The camera head of a telepresence robot is a drum with a flat front. Design its upper rim, which hangs from the lid and holds the rest of the drum together.

Datum: the turning axis; x sideways, y toward the rear, mm.
- Lid: four M2.5 stand-offs, 4.5 across flats, at (±37.3, ±23.3).
- Drum's lower half: three M2.5 pillars at (±56, 15) and (0, 58).
- Flat face: 88 wide, it meets the rim at y −45; below the rim it reaches back to y −40, and 2.2 mm tapping screws go down into it there at (±37, −42.5).
- Wall: a thin film, wrapped and glued round the rim at radius 62.5.
- Camera plug: 14 × 7, rises through the rim's plane at (0, −42).
- Camera's lead: 3.5 thick, rises through the rim's plane at (−49, 13).

The neck and looped leads move inside; keep a circle of radius 35 open. The drum weighs under 0.2 kg, and someone may knock it with 50 N. Two heads a year.

All the joints lie in one plane, so the rim is a flat piece, laser-cut from 2 mm 5052. The cut edge at radius 62.5 is also the gluing edge for the film.

The ring is 8.5 mm wide, enough for the pillars' holes at radius 58. It is cut off straight at y −45 to meet the face, and a 5 mm strip behind that line takes the face's screws in 2.4 mm holes. A 16 mm gap in the strip passes the plug with 1 mm at each side. The gap opens the ring, and the screwed-on face closes it again.

The lid's stand-offs lie inside the ring, at radius 44, so four rounded lugs, 9 mm wide, reach in to them. They stop at radius 39.5 and leave the neck its room. The camera's lead passes between two of them, inside the ring. If the four share a 50 N knock, each lug bends with 12.5 × 10 = 125 N mm, or 21 MPa. A knock up or down at a corner of the face is not shared so: it also tips the drum, and if the drum is stiff, the nearest lug takes about 12.5 + 14 + 27 = 54 N. That makes 540 N mm, or 90 MPa, still well below the 193 MPa at which 5052-H32 yields.

The model, in CadQuery:

```python
"""Top ring."""

import math
import cadquery as cq

SIDES = (-1, 1)
CLEAR = {2: 2.2, 2.5: 2.7, 3: 3.4, 4: 4.5, 5: 5.5}
SHEET = 2


def sin(degrees):
    return math.sin(math.radians(degrees))


def cos(degrees):
    return math.cos(math.radians(degrees))


DRUM_R = 62.5
DRUM_RIM = 8.5
FACE_HALF = 44
FACE_Y = -45
FACE_BACK = 5
FACE_HOLES = [(a * 37, FACE_Y + FACE_BACK / 2) for a in SIDES]
USB_PLUG = (14, 7, 22)
LID_HOLES = [(a * 44 * sin(turn), -44 * cos(turn)) for a in SIDES for turn in (58, 122)]
PILLAR_HOLES = [(58 * sin(turn), -58 * cos(turn)) for turn in (-105, 105, 180)]


def holes(spots, d):
    return cq.Workplane("XY").pushPoints(spots).circle(d / 2).extrude(SHEET)


def rectangle(x0, x1, y0, y1):
    return (
        cq.Workplane("XY")
        .center((x0 + x1) / 2, (y0 + y1) / 2)
        .rect(abs(x1 - x0), abs(y1 - y0))
        .extrude(SHEET)
    )


rim = (
    cq.Workplane("XY")
    .circle(DRUM_R)
    .circle(DRUM_R - DRUM_RIM)
    .extrude(SHEET)
    .union(rectangle(-FACE_HALF + 2, FACE_HALF - 2, FACE_Y, FACE_Y + FACE_BACK))
    .cut(rectangle(-DRUM_R, DRUM_R, -2 * DRUM_R, FACE_Y))
)

for x, y in LID_HOLES:
    angle = math.degrees(math.atan2(y, x))
    lug = (
        cq.Workplane("XY")
        .center(x + 6 * cos(angle), y + 6 * sin(angle))
        .slot2D(12 + 9, 9, angle)
        .extrude(SHEET)
    )
    rim = rim.union(lug)

gap = USB_PLUG[0] / 2 + 1
result = (
    rim.cut(holes(LID_HOLES, CLEAR[2.5]))
    .cut(rectangle(-gap, gap, FACE_Y, 0))
    .cut(holes(PILLAR_HOLES, CLEAR[2.5]))
    .cut(holes(FACE_HOLES, 2.4))
)
```
